Two of these in each toy, 200,000 a year, connect the ends of a row of AA cells to the leads, at up to 1 A. Each mounts without tools on the lower edge of a plastic wall 2.1 mm thick, and the battery door closes 1 mm below that edge. The cell's axis lies 6.4 mm above that edge, and the cell's end stands 0.55 mm from the wall with a 50.3 mm cell, though cells run from 49.2 to 50.5 mm; a thin wire is soldered on the wall's other side. There, one of the two contacts goes up through a slot 1.2 mm wide along the wall.

The piece must grip a wall, press on a cell and take solder, so it is stamped and bent from one nickel-plated spring steel strip, 0.2 mm thick.

It folds over the wall's edge, and the fold is 2.1 mm wide inside, like the wall. Two clips, 2 mm wide and 4 mm high, lean in from there to 1.9 mm from a broad back at their tips, to pinch the wall by 0.2. The back runs up 9 mm as the solder tag, with a 1.4 mm hole for the wire. The tag lies flat on the plastic, which closes the hole from behind and would soften under the iron. So the wire is soldered on before the contact is fitted. Nothing may stand out behind the hole, so the tag lies flat on a ceramic plate meanwhile. The finger stands little more than 2 mm behind the hole, so the plate is 1 mm thick and slides in between tag and finger. In front, the slot leaves 1.2 - 0.2 = 1 mm beside the strip, so wire and solder may stand out 0.8 mm at most, and the wire's insulation must end above the tag.

Clips parallel to the back, 1.9 mm from it from the bend up, would neither mount by hand nor grip as they should. The wall's edge would have to spread the short fold itself by 0.2 mm. That would strain the strip by about 1.3%, twice what spring steel bears, and the fold would stay splayed. Leaning clips give along their length instead: 0.2 mm at the tip strains them by 1.5 x 0.2 x 0.2 / 4² = 0.4% at most.

The clips' straight ends would still butt on a square edge. So the battery box's designer is asked for a 0.4 mm chamfer on the cell's side of the wall's edge. The edge is then 2.1 - 0.4 = 1.7 mm thick, and enters the 1.9 mm between tips and back with 0.2 mm to spare.

Between the clips stands a separate finger, 5 mm wide and 7.6 mm long, so the cell's push doesn't open the clips. Its tip ends about 8 mm above the wall's edge, past the cell's axis, and touches either pole.

The clips are drawn free, and the finger as fitted, leaning 2.8°. Its free set must reach further out for short cells. A deflection of 1 mm gives 200,000 x 5 x 0.2³ / (4 x 7.6³) = 4.6 N. The set and the contact force are to be tested.

The part in CadQuery (millimetres):

```python
"""End contact. z = 0 is the underside of its fold, 1 mm below the wall's edge; y = 0 is the middle of the wall, and the cell lies toward +Y."""

import math
import cadquery as cq

CELL_L = 50.3
BAY = (3.4, 54.8)
END_WALL = 2.1
STRIP_T, STRIP_R, STRIP_GAP, FINGER_W, FINGER_L, CLIP_W, CLIP_H, TAG_H = 0.2, 0.8, 0.8, 5, 7.6, 2, 4, 9
CLIP_GRIP, FINGER_GRIP = 0.2, 0.02  # how far the clips' tips are drawn into the wall, and the finger into the cell


def polar(at, radius, degrees):
    return at[0] + radius * math.cos(math.radians(degrees)), at[1] + radius * math.sin(math.radians(degrees))


CONTACT_W = FINGER_W + 2 * (STRIP_GAP + CLIP_W)
FINGER_REACH = (BAY[1] - BAY[0] - CELL_L) / 2 - STRIP_T + FINGER_GRIP
FINGER_LEAN = math.degrees(math.asin(FINGER_REACH / FINGER_L))
CLIP_LEAN = math.degrees(math.asin(CLIP_GRIP / CLIP_H))  # the fold is as wide as the wall, and only the clips' tips pinch it
CLIP_BASE = END_WALL - 2 * STRIP_R  # the flat under the box's wall


def flange(x0, x1, way, bends):
    """A leg of a contact on the side way of its base. bends: the angle of each, and the flat after it."""
    at, heading, stations = (way * CLIP_BASE / 2, STRIP_T / 2), 90 - 90 * way, []
    for angle, flat in bends:
        side = math.copysign(90, way * angle)
        centre = polar(at, STRIP_R + STRIP_T / 2, heading + side)
        stations.append([(polar(centre, STRIP_R + STRIP_T / 2, heading - side + way * a), heading + way * a) for a in (0, angle / 2, angle)])
        start, heading = stations[-1][-1]
        at = polar(start, flat, heading)
        stations.append([(start, heading), (at, heading)])
    left, right = [[[polar(p, STRIP_T / 2, h + side) for p, h in run] for run in stations] for side in (90, -90)]
    back = [run[::-1] for run in reversed(right)]

    outline = cq.Workplane("YZ", origin=(x0, 0, 0)).moveTo(*left[0][0])
    for face in (left, back):
        if face is back:
            outline = outline.lineTo(*back[0][0])
        for run in face:
            outline = outline.threePointArc(*run[1:]) if len(run) > 2 else outline.lineTo(*run[1])
    return outline.close().extrude(x1 - x0)


TAG_HOLE_D, TAG_HOLE_Z = 1.4, STRIP_T + STRIP_R + TAG_H - 2

# x from, x to, side and bends of each leg: a back, and a spring finger between two clips
legs = [
    (-CONTACT_W / 2, CONTACT_W / 2, -1, [(90, TAG_H)]),
    (-FINGER_W / 2, FINGER_W / 2, 1, [(90, 2 * STRIP_T), (-FINGER_LEAN, FINGER_L)]),
    (-CONTACT_W / 2, -CONTACT_W / 2 + CLIP_W, 1, [(90 + CLIP_LEAN, CLIP_H)]),
    (CONTACT_W / 2 - CLIP_W, CONTACT_W / 2, 1, [(90 + CLIP_LEAN, CLIP_H)]),
]

strip = cq.Workplane("XY").box(CONTACT_W, CLIP_BASE, STRIP_T, centered=(True, True, False))
for leg in legs:
    strip = strip.union(flange(*leg))

tag_hole = cq.Workplane("XZ").center(0, TAG_HOLE_Z).circle(TAG_HOLE_D / 2).extrude(3)
result = strip.cut(tag_hole)
```
